- An axle across a heat press's column; an arm or lever swings on its two ends.
- Datum: the middle of the column, distances to each side.
- Column plates: 60 to 65 mm, bores 12 mm.
- Then a loose 4 mm spacer, and a PTFE-lined bush of 12 mm bore from 69.5 to 75.5 mm.
- Then a 2 mm nylon washer, whose outer face lies at 77.75 mm.
- Dome nuts M10 x 1, threaded 12 mm deep, close both ends. They must be tight without pinching the swinging parts.
- Load: 1.57 kN across the axle at each bush, at full pressing force.
- Two per press, 6,000 a year.

The nuts need something solid to tighten against, or they would clamp the arm. So the shaft is turned with a shoulder at 78 mm on each side, which leaves 0.25 mm of play to the washer.

Between the shoulders it is 11.9 mm in diameter, 0.1 mm under the bores. The load acts 10 mm outside the middle of the column plate: 1,570 x 10 / 165 = 95 MPa, modest for C45 steel.

Each end has an M10 x 1 stub 11.5 mm long, just short of the nut's depth, so the nut meets the shoulder before the stub meets the dome. A relief 1.5 mm wide and 8.4 mm across ends the thread cleanly. Chamfers of 0.4 mm on the shoulders lead the shaft through the bushes without scraping their lining. Zinc plating keeps off rust.

The model, in CadQuery:

```python
"""Pivot shaft."""

import cadquery as cq

M10 = 10
BAR_X = 69.5
BAR_T = 6
GAP = 0.25
SHAFT_D = 11.9
STUB_L = 11.5
RELIEF_D = 8.4
RELIEF_W = 1.5
WASHER_T = 2
LEAD_IN = 0.4
LINK_X = BAR_X + BAR_T + WASHER_T + 2 * GAP
half = LINK_X

stubs = (
    cq.Workplane("XY")
    .cylinder(2 * (half + STUB_L), M10 / 2)
    .faces("|Z")
    .edges()
    .chamfer(1)
    .cut(cq.Workplane("XY").cylinder(2 * (half + RELIEF_W), M10 / 2))
)
relief = cq.Workplane("XY").cylinder(2 * (half + RELIEF_W), RELIEF_D / 2)
shaft = (
    cq.Workplane("XY")
    .cylinder(2 * half, SHAFT_D / 2)
    .faces("|Z")
    .edges()
    .chamfer(LEAD_IN)
)

result = shaft.union(relief).union(stubs)
```
